- Pivot pin for the hand lever of a small clamp.
- The lever's fork is 9 mm wide over its two lugs, with a 5.15 mm gap. A brass frame bar 5 mm wide stands in the gap. All holes are 2.5 mm.
- Up to 210 N passes from the fork to the bar while the clamp is shut.
- The lever swings through 191 degrees by hand and must stay free, so the fork may not be squeezed onto the bar.
- The pin is permanent and stays in view on both sides; hands touch it.
- Overall length no more than 16 mm.
- 20,000 closings; sweat; 100,000 pins a year.

The pin is never taken out, so a headed rivet is enough and costs less than a screw with a nut. It is cold headed from 304 stainless wire, barrel polished and set at assembly.

A shank of 2.4 mm leaves 0.1 mm of play in the holes. In double shear it carries 210 / (2 x 4.52 mm²) = 23 MPa. Bending between lugs and bar is the larger stress: about 240 N·mm on 1.36 mm³, or 180 MPa.

The length between head and tail is 9.0 mm, the width of the fork. The tail is spun to that set length instead of being pressed tight, so that the lugs keep their play on the bar.

Both ends are low domes, smooth to the hand: a head of 4.8 x 1.4 mm and a tail of 4.0 x 1.1 mm. The whole is 11.5 mm long.

The part in CadQuery (millimetres):

```python
"""Lever rivet."""

import math

import cadquery as cq

RIVET_HOLE = 2.5
WIDTH = 9
RIVET_PLAY = 0.1
RIVET_D = RIVET_HOLE - RIVET_PLAY
LEVER_RIVET = dict(d=RIVET_D, length=WIDTH, head=(4.8, 1.4, 0.2), tail=(4, 1.1, 0.2))


def dome_middle(diameter, height, rim):
    """Middle of the dome's arc, as radius and height over the seat."""
    rise = height - rim
    radius = ((diameter / 2) ** 2 + rise**2) / (2 * rise)
    angle = math.asin(diameter / 2 / radius) / 2
    return radius * math.sin(angle), height - radius * (1 - math.cos(angle))


def rivet(d, length, head, tail):
    """Origin under the head, shank toward -Z."""
    head_x, head_z = dome_middle(*head)
    tail_x, tail_z = dome_middle(*tail)
    return (
        cq.Workplane("XZ")
        .moveTo(0, head[1])
        .threePointArc((head_x, head_z), (head[0] / 2, head[2]))
        .lineTo(head[0] / 2, 0)
        .lineTo(d / 2, 0)
        .lineTo(d / 2, -length)
        .lineTo(tail[0] / 2, -length)
        .lineTo(tail[0] / 2, -length - tail[2])
        .threePointArc((tail_x, -length - tail_z), (0, -length - tail[1]))
        .close()
        .revolve(360, (0, 0, 0), (0, 1, 0))
    )


result = rivet(**LEVER_RIVET)
```
